Right half of the housing of a hand-held pipette pump; 20,000 a year. It meets alcohol wipes, bench falls and a 13 N finger. Positions are (x rearward, z up) in mm; the seam is y = 0, and this half is 16.5 deep at the grip.

- Left half: lip 0.95 thick, 1.2 high, 1.05 under the skin. Its screw bosses end 3 short of the seam at (-24.8, 149.9), (37, 111), (38, 55) and (9.8, 17); screws 2.2 x 9.5, heads 4.2.
- On the seam: nose flange 38.4 x 3.7 at (-57.9, 142.4), tilted 15.3°; 16 mm triggers at (0.7, 79.5) and (-0.8, 104.5), tilted 8°; M8 charging socket at (42.5, 2), tilted 12°, its nut already tight on a 2 mm shelf; display window 19.8 x 19.2 centred at (69, 118.3), leaning 24°.
- Inside: cell 14.5 x 52 from (-13.4, 145.9), tilted 15.3°; board 28 x 25 x 1.2, its outer face centred at (60.9, 118), leaning 24°; pump lug 8 x 3 at (20, 39); motor 24.4 x 12.3 from (25, 22.5), its axis along x; valve cover, which passes on the finger's push, its rear face centred at (38.4, 86.6), tilted 8°.
- Above the cell: battery lid, which slides 14.5 rearward to lift off. On each side two hooks, 4 long, reach under ledges at (1.1, 145.9) and (32, 137.5); its tongue clicks behind a catch at (-26.8, 160.5).

Everything on the seam drops into half-openings, so a mould that opens straight along y forms them without slides. ABS with a 2 mm wall suits 20,000 a year. Most ribs are 1 mm thick just below their lead-in, to limit sink marks. Draft brings the tallest to 1.3 mm at the wall, 65% of its 2 mm where 60% is the usual limit, so these ribs may leave faint marks. Thicker pieces will mark more: at the wall the motor's rib is 1.5 mm, the socket's shelf 2 mm and the block under the board 3 mm. The ribs have 0.6° of draft, and the lead-in narrows the last 0.8 mm. They find board and pump lug as the half closes; the cell goes in afterwards, through the battery lid's opening.

The screw bosses cross the seam by 3 mm to meet those of the left half. Each has a 4.8 mm well for the 4.2 mm head and a floor of 1.6 mm, so a 9.5 mm screw keeps 7.9 mm in the left boss.

A rebate 1.4 mm deep takes the 1.2 mm lip and leaves 0.95 mm of skin outside it, with 0.1 mm between them. Where the eight grip grooves, 0.5 mm deep, cross the seam at the back of the grip, only 0.45 mm of skin is left. The socket's shelf is 1.7 mm thick here, because it must slip under a nut already tightened on 2 mm.

The part in build123d (millimetres):

```python
"""Right shell."""

import functools
import math
from build123d import *

def at(place, x=0, y=0, z=0):
    """A point of a sub-assembly, in the product."""
    return [round(v, 3) for v in (place * Pos(x, y, z)).position]


NOSE = Location((-59, 0, 138.5), (0, 15.3, 0))  # the nose's axis, at the underside of the ring
VALVE = Location((0.7, 0, 79.5), (0, 8, 0))  # the lower trigger's axis, at the front of the grip
BASE = Location((42.5, 0, 2), (0, 12, 0))  # the charging socket's axis, at the base
TAIL = Location((75.5, 0, 103.7), (0, -24, 0))  # the foot of the display face
PUMP = Location((20, 0, 22.5))  # the motor's axis, in the plane of the rod
AXIAL = Rot(0, 90, 0)  # lays a round piece's z to the rear
SIDEWAYS = Rot(-90, 0, 0)  # lays it to the right shell
HALF, WALL, RIB, DRAFT, PLAY = 16.5, 2, 1, 0.6, 0.1
SLOPE = math.tan(math.radians(DRAFT))
SHOULDER = 12  # how far the edges run across before they round into the sides
OUTLINE = [(*at(BASE, -41)[::2], 4, 0.4, 4, 0),  # base
           (*at(BASE, 10.5)[::2], 4, 9, 13, 0),  # back of the grip
           (52, 54, 80, 9, 13, 0),  # palm swell
           (47.5, 76, 50, 9, 13, 0),  # waist
           (52, 99.5, 13, 2, 6, 0),  # underside of the tail
           (*at(TAIL)[::2], 4, 0.4, 4, 0),  # display face
           (*at(TAIL, z=38.7)[::2], 10, 8.5, 13, 0),  # top
           (*at(NOSE, -17.2, z=32)[::2], 24, 9, 17, 1),  # dome
           (*at(NOSE, -17.2, z=3)[::2], 2.5, 1.5, 4, 0),  # underside of the barrel
           (-1, 120.5, 19, 11.5, 15, 0)]  # front of the grip
LIP_H, LEAD_H, LEAD_ANGLE = 1.2, 0.8, 17  # the seam's lip, and the lead-in at the top of each rib
RING_R, RING_H, RING_EDGE, CONING = 21.3, 8, 1.5, 0.05
GROOVES, GROOVE_PITCH, GROOVE_W, GROOVE_DEPTH, GROOVE_Z, GROOVE_X = 8, 6.4, 2.7, 0.5, 13.3, -22
GROOVE_RAKE = 13.5
SCREWS = [at(NOSE, 30, z=20)[::2], (37, 111), (38, 55), (9.8, 17)]
CLEAR = 2.4
WELL_D = 4.8
BOSS_Y, WELL_FLOOR = 3, 1.6
RECESS_D, RECESS_H, SOCKET_D, SOCKET_FLATS = 11, 4.6, 8, 7.3  # DC socket 3.5 x 1.35, M8
LID_Z, LID_X, LID_FOOT, LID_BROW, LID_TRAVEL = 24.5, 36, 40.5, 29.5, 14.5
HOOKS = (54, 86)
HOOK_L = 4
HOOK_Y = 10.3
LEDGE_Z = 23
TONGUE_Z = 28.6
CATCH_X = 24.5
CELL_D, CELL_L, CELL_X, CELL_Z = 14.5, 52, 42, 19.2  # 14500 with its protection; the room behind it is for the fingers at its plug
THREAD_D = 36
KEY_W = 2
TRIGGER_D = 16
TRIGGER_PITCH = 24.5
STAGGER = 5
SKIRT_D = 18.6
SKIRT_X = 5.5
SKIRT_END = 10.5
BLOCK_END = 33.8
WEB_W = 5.6
COVER_T = 2.5
COVER_RIM = 1.2
CLIP_X = BLOCK_END + COVER_T  # the valve cover's rear face
UPPER = Pos(-STAGGER, 0, TRIGGER_PITCH)
AXES = [VALVE * UPPER * AXIAL, VALVE * AXIAL]
MOTOR_D = 24.4
MOTOR_X = 5
HEAD_W = 22
DECK_Z = 18
DECK_T = 3
LUG_W = 8
PANEL_Z = 16
PANEL = TAIL * Pos(0, 0, PANEL_Z) * Plane.YZ.location
WINDOW_W = 20
WINDOW_H = 19.4
WINDOW_T = 1.4
WINDOW_SEAT = -2.6
BOARD_W = 28
BOARD_H = 25
BOARD_T = 1.2
BOARD_Y = 3
BOARD_Z = -7.5
UP = (Align.CENTER, Align.CENTER, Align.MIN)


def turned(*profile):
    """A profile of (radius, z), revolved about z."""
    with BuildPart() as solid:
        with BuildSketch(Plane.XZ):
            Polygon(*profile, align=None)
        revolve()
    return solid.part


def post(d, top, length):
    """A round boss or core pin, d across at z = top, with draft to its root."""
    return turned((0, top), (d / 2, top), (d / 2 + abs(length) * SLOPE, top - length), (0, top - length))


def rail(level, inset):
    """The side view at one of four levels from the parting to the flat side: corners and straight edges in turn."""
    edges, corners = [], []
    for (x0, z0, _, knee, flat, swell), (x1, z1, *_) in zip(OUTLINE, OUTLINE[1:] + OUTLINE[:1]):
        knee += inset * math.tan(math.atan2(HALF - SHOULDER, knee) / 2)
        depth, y = [(inset, 0), (inset + 2 * SLOPE * SHOULDER, SHOULDER - inset / 2), (knee, HALF + swell - inset), (flat + inset / 3, HALF - inset)][level]
        edges.append((Vector(x1 - x0, 0, z1 - z0).normalized(), depth, Vector(0, -y, 0)))
    for (x, z, radius, *_), (u, du, yu), (v, dv, yv) in zip(OUTLINE, edges[-1:] + edges, edges):
        turn = math.atan2(u.X * v.Z - u.Z * v.X, u.dot(v))
        shift, reach = (v * du - u * dv) / math.sin(turn), radius * math.tan(abs(turn) / 2)
        tip, near = Vector(x, 0, z) + shift, 1 - 4 / 3 * math.tan(turn / 4) / math.tan(turn / 2)
        before, after = u * -max(reach + shift.dot(u), 1), v * max(reach - shift.dot(v), 1)
        corners.append([tip + before + yu, tip + before * near + yu, tip + after * near + yv, tip + after + yv])
    return [span for a, b in zip(corners, corners[1:] + corners[:1]) for span in (a, [a[-1], b[0]])]


@functools.cache
def hull(inset=0):
    """The left half of the housing's body, lofted over its rails, inset under the skin."""
    rails = [rail(level, inset) for level in range(4)]
    flats = [Face(Wire([Edge.make_bezier(*span) for span in spans])) for spans in (rails[0], rails[-1])]
    return Solid(Shell(flats + [Face.make_bezier_surface(net) for net in zip(*rails)])).fix()


def rim(inset):
    """The housing's outline at the parting."""
    return Face(Wire([Edge.make_bezier(*span) for span in rail(0, inset)]))


def lid_room(gap=0):
    """What the lid takes of the housing."""
    with BuildPart() as room:
        with BuildSketch(Plane.XZ):
            Polygon((LID_FOOT + gap, LID_Z + gap), (140, LID_Z + gap), (140, 40), (LID_X + gap, 40), (LID_X + gap, LID_BROW + gap), align=None)
        extrude(amount=RING_R, both=True)
    return NOSE * room.part


def openings():
    """Seats and holes that lie on the parting."""
    bore, seat = THREAD_D / 2 + PLAY, RING_R - WALL
    with BuildPart() as head:
        add(turned((0, -1), (bore, -1), (bore, WALL), (seat, WALL + PLAY), (seat, RING_H - WALL), (0, RING_H - WALL + seat * CONING)))
        with GridLocations(0, 2 * bore + 4.2, 1, 2):
            Box(KEY_W, 4, 2 * RING_H, mode=Mode.SUBTRACT)
    with BuildPart() as socket:
        Cylinder(SOCKET_D / 2 + PLAY, RECESS_H + WALL + 1, align=UP)
        Box(RECESS_D, SOCKET_FLATS + 2 * PLAY, 20, mode=Mode.INTERSECT)
        Cylinder(RECESS_D / 2, 2 * RECESS_H)
        with Locations((0, 0, RECESS_H + WALL)):  # the nut's seat
            Cylinder(RECESS_D / 2 + 0.4, 1, align=UP)
    with BuildPart() as window:
        with BuildSketch():
            x, y = WINDOW_W / 2, WINDOW_H / 2
            Polygon((-x, -y), (0, -y - x * SLOPE), (x, -y), (x, y), (0, y + x * SLOPE), (-x, y), align=None)
        extrude(amount=-WINDOW_SEAT, both=True)
    hole, skirt = TRIGGER_D / 2 + 0.25, SKIRT_D / 2 + 0.25
    guide = turned((0, -6), (hole, -6), (hole, SKIRT_X - 0.3), (skirt, SKIRT_X - 0.3), (skirt, SKIRT_END), (0, SKIRT_END))
    return [NOSE * head.part, BASE * socket.part, PANEL * window.part, lid_room(), *(axis * guide for axis in AXES)]


def rib(place, x, z, long, high, top, lead=LEAD_ANGLE):
    """A drafted rib on the left wall, long x high from the corner x, z, with a lead-in that narrows its top, at y = -top."""
    grow = 2 * (HALF - top) * SLOPE
    with BuildPart() as solid:
        with BuildSketch(Plane.ZX.offset(-HALF)):
            with Locations((z + high / 2, x + long / 2)):
                Rectangle(abs(high) + grow, abs(long) + grow)
        extrude(amount=HALF - top - LEAD_H, taper=DRAFT)
        extrude(solid.faces().sort_by(Axis.Y)[-1], LEAD_H, taper=lead)
    return place * solid.part


def pillar(x, z, d, top, root=HALF):
    """A boss or pin on the left wall, or the pin that cores it, from y = -top to y = -root."""
    return Pos(x, 0, z) * SIDEWAYS * post(d, -top, root - top)


def shelf(thick):
    """Half of the shelf that lies between the socket's flange and nut."""
    return rib(BASE, -RECESS_D / 2 - 2, RECESS_H + (WALL - thick) / 2, RECESS_D + 7, thick, 0)


def within(features):
    """Ribs and bosses, trimmed to the middle of the wall."""
    room = hull(WALL / 2) + Solid.extrude(rim(WALL), (0, HALF, 0))
    return [solid for feature in features for solid in (feature & room).solids()]


@functools.cache
def shell():
    """A left half with all that both halves have."""
    floor, bay, around = CELL_Z - CELL_D / 2 - PLAY - RIB, CELL_X - PLAY - RIB, 2 * (PLAY + RIB)
    lug, deck, board = LUG_W / 2 + PLAY + RIB, DECK_Z - DECK_T - PLAY - RIB, PANEL_Z + BOARD_Y - BOARD_H / 2 - PLAY - RIB
    ribs = [(NOSE, bay, floor, CELL_L + around, RIB, PLAY), (NOSE, bay, floor, RIB, 7, PLAY), (NOSE, bay + CELL_L + around, floor, -RIB, 5, PLAY),  # battery bay
            *((NOSE, x, floor, RIB, LEDGE_Z - floor, CELL_D / 2 + PLAY) for x in (CELL_X + 4, HOOKS[0] + HOOK_L + LID_TRAVEL + PLAY)),  # these centre the cell; the second stops the lid
            *((NOSE, x - 1, LEDGE_Z, HOOK_L + 1, 2, HOOK_Y + 2 * PLAY) for x in HOOKS), (NOSE, CATCH_X, TONGUE_Z + PLAY, 1.5, 2, PLAY, DRAFT),  # the lid's ledges and catch
            *((PUMP, x, deck, RIB, DECK_T + around, HEAD_W / 2 + PLAY) for x in (-lug, lug - RIB)),  # pocket for the pump's lug
            *((PUMP, -lug, z, 2 * lug, RIB, HEAD_W / 2 + PLAY) for z in (deck, DECK_Z + PLAY)),
            *((TAIL, x, board, RIB, BOARD_H + around, BOARD_W / 2 - 1.5) for x in (BOARD_Z + PLAY, BOARD_Z - BOARD_T - PLAY - RIB)),  # the board's slot
            *((TAIL, BOARD_Z + PLAY + RIB, z, -BOARD_T - around, t, BOARD_W / 2 - 3.5) for z, t in ((board + RIB, -3), (board + BOARD_H + around, -RIB))),
            (PUMP, MOTOR_X + 3, -MOTOR_D / 2 - 0.3, 1.2, -8, PLAY),  # catches the motor in a fall
            *((VALVE, CLIP_X + PLAY, z, 16, RIB, PLAY) for z in (5.5, TRIGGER_PITCH - 6.5)),  # buttresses that take the finger's force
            (VALVE, BLOCK_END, (TRIGGER_PITCH - RIB) / 2, 16, RIB, WEB_W / 2 + COVER_RIM),  # bears the valve cover's side
            (BASE, -RECESS_D / 2 - 2, 0, RIB, RECESS_H + RIB, 0),  # carries the socket's shelf
            (TAIL, WINDOW_SEAT - WINDOW_T - PLAY, PANEL_Z - 7, -1.4, 14, WINDOW_W / 2)]  # behind the window
    with BuildPart() as ring:
        with BuildSketch(Plane.XZ) as section:
            Polygon((0, 0.15 - RING_R * CONING), (RING_R, 0.15), (RING_R, RING_H), (0, RING_H + RING_R * CONING), align=None)
            fillet(section.vertices().group_by(Axis.X)[-1].sort_by(Axis.Y)[-1], RING_EDGE)
        revolve(revolution_arc=-180)
    with BuildPart() as grooves:
        with BuildSketch(Plane(BASE * Plane.ZX.offset(-HALF - 1).location)):
            with Locations([(GROOVE_Z + k * GROOVE_PITCH, GROOVE_X - k * GROOVE_PITCH * math.tan(math.radians(GROOVE_RAKE))) for k in range(GROOVES)]):
                RectangleRounded(GROOVE_W, 40, 0.9, align=(Align.CENTER, Align.MIN))
        extrude(amount=HALF + 2, taper=DRAFT)
        add(hull(GROOVE_DEPTH), mode=Mode.SUBTRACT)
    with BuildPart() as half:
        add([hull(), NOSE * ring.part])
        add([hull(WALL), grooves.part], mode=Mode.SUBTRACT)
        add(within([rib(*sizes) for sizes in ribs]))
    return half.part


bosses = [pillar(*p, WELL_D + 2.4, -BOSS_Y) for p in SCREWS]
with BuildPart() as right:
    add([shell(), *within([*bosses, shelf(WALL - 3 * PLAY)])])  # this shelf slips under the nut, which is already tight on the left one
    extrude(rim(WALL / 2 - 0.05) - rim(WALL + 0.15), LIP_H + 2 * PLAY, dir=(0, -1, 0), mode=Mode.SUBTRACT)
    add(openings(), mode=Mode.SUBTRACT)
    add([pillar(*p, *size) for p in SCREWS for size in ((WELL_D, WELL_FLOOR - BOSS_Y, RING_R), (CLEAR, -BOSS_Y, 0))], mode=Mode.SUBTRACT)
    mirror(about=Plane.XZ, mode=Mode.REPLACE)

result = right.part
```
